- Holds a wiring harness where it leaves a robot's hollow joint and turns along the arm.
- Datum: midway between its two screws, on the arm's face. z stands off the face, y runs through the screws.
- Screws: two M3 at y ±6.5 mm, heads 5.5 mm, driven along z.
- Harness: about 10 mm thick, runs along y, with its centre at x 16, z 27 mm.
- One cable tie holds it at y −9 mm. The tie must not slide along y.
- A rubber pad, 20 × 13 × 2 mm, is bonded between harness and holder, centred on the tie.
- Pull from the moving harness: 10 N in any direction.
- Dry, indoors, among greased wires. 400 a year.

This is a small holder with a light load, so one laser-cut blank of 1.5 mm DC01 with a single bend is enough. It is zinc plated.

The foot takes both screws. The upright's back stands 7.5 mm from their line, so a driver passes the 5.5 mm heads with 4.75 mm to spare. The upright's 10 mm strip runs into the foot out to y ±5 mm, 0.2 mm past each screw hole's inner edge. Left whole, it would give an M3 screw no play there, so both holes are cut a full 3.4 mm round, through the strip as well.

The harness runs across the upright, so a plain finger would give the pad too little length. A bar 32 mm long and 10 mm high tops it, centred at z 27 mm. Notches 4 mm wide and 2 mm deep in both edges keep the tie at 9 mm from the middle. The second pair makes the bar symmetrical.

The upright is 10 mm wide. A 10 N pull at 27 mm bends it above the foot with 10 × 25.5 = 255 N mm. Over a section modulus of 3.75 mm³ that is 68 MPa. The inner bend radius equals the sheet's thickness.

The part in build123d (millimetres):

```python
"""Cable tee. The bracket with a bar on top, for a harness that runs across it."""

import math
from build123d import *

DOWN = (Align.CENTER, Align.CENTER, Align.MAX)
CLEARANCE = {2.5: 2.9, 3: 3.4, 4: 4.5, 5: 5.5, 6: 6.6, 8: 9}


def polar(radius, angle, about=(0, 0)):
    return about[0] + radius * math.cos(math.radians(angle)), about[1] + radius * math.sin(math.radians(angle))


def laid(items, about, angle):
    """Points or circles, turned by an angle and moved to a place."""
    return [(*polar(v, angle + 90, polar(u, angle, about)), *rest) for u, v, *rest in items]


BRACKET_T, BRACKET_HOLES, BRACKET_REACH, BRACKET_H, BRACKET_W, BRACKET_FOOT = 1.5, 13, 9, 32, 10, 7  # cable brackets
TEE_L = 32
TEE_H = 10
NOTCH_W = 4
NOTCH_DEPTH = 2
TEE_TIE = 9


def bracket_holes(spot, angle):
    return laid([(0, BRACKET_HOLES / 2), (0, -BRACKET_HOLES / 2)], spot, angle)


def bracket_blank():
    """A foot for two screws and an upright finger."""
    t, reach = BRACKET_T, BRACKET_REACH
    with BuildPart() as bracket:
        with BuildSketch(Plane.XZ) as section:
            Polygon((0, 0), (reach, 0), (reach, BRACKET_H), (reach - t, BRACKET_H), (reach - t, t), (0, t), align=None)
            fillet(section.vertices().sort_by_distance((reach, 0, 0))[0], 2 * t)
            fillet(section.vertices().sort_by_distance((reach - t, t, 0))[0], t)
        extrude(amount=BRACKET_W / 2, both=True)
        with BuildSketch():
            SlotCenterToCenter(BRACKET_HOLES, BRACKET_FOOT, rotation=90)
        extrude(amount=t)
        with Locations(*bracket_holes((0, 0), 0)):
            Hole(CLEARANCE[3] / 2)  # through the finger's strip too, which reaches 0.2 mm into them
    return bracket.part


with BuildPart() as tee:
    add(bracket_blank())
    with Locations((BRACKET_REACH - BRACKET_T / 2, 0, BRACKET_H)):
        Box(BRACKET_T, TEE_L, TEE_H, align=DOWN)
    with Locations(*[(BRACKET_REACH, way * TEE_TIE, z) for way in (1, -1) for z in (BRACKET_H - TEE_H, BRACKET_H)]):
        Box(4 * BRACKET_T, NOTCH_W, 2 * NOTCH_DEPTH, mode=Mode.SUBTRACT)

result = tee.part
```
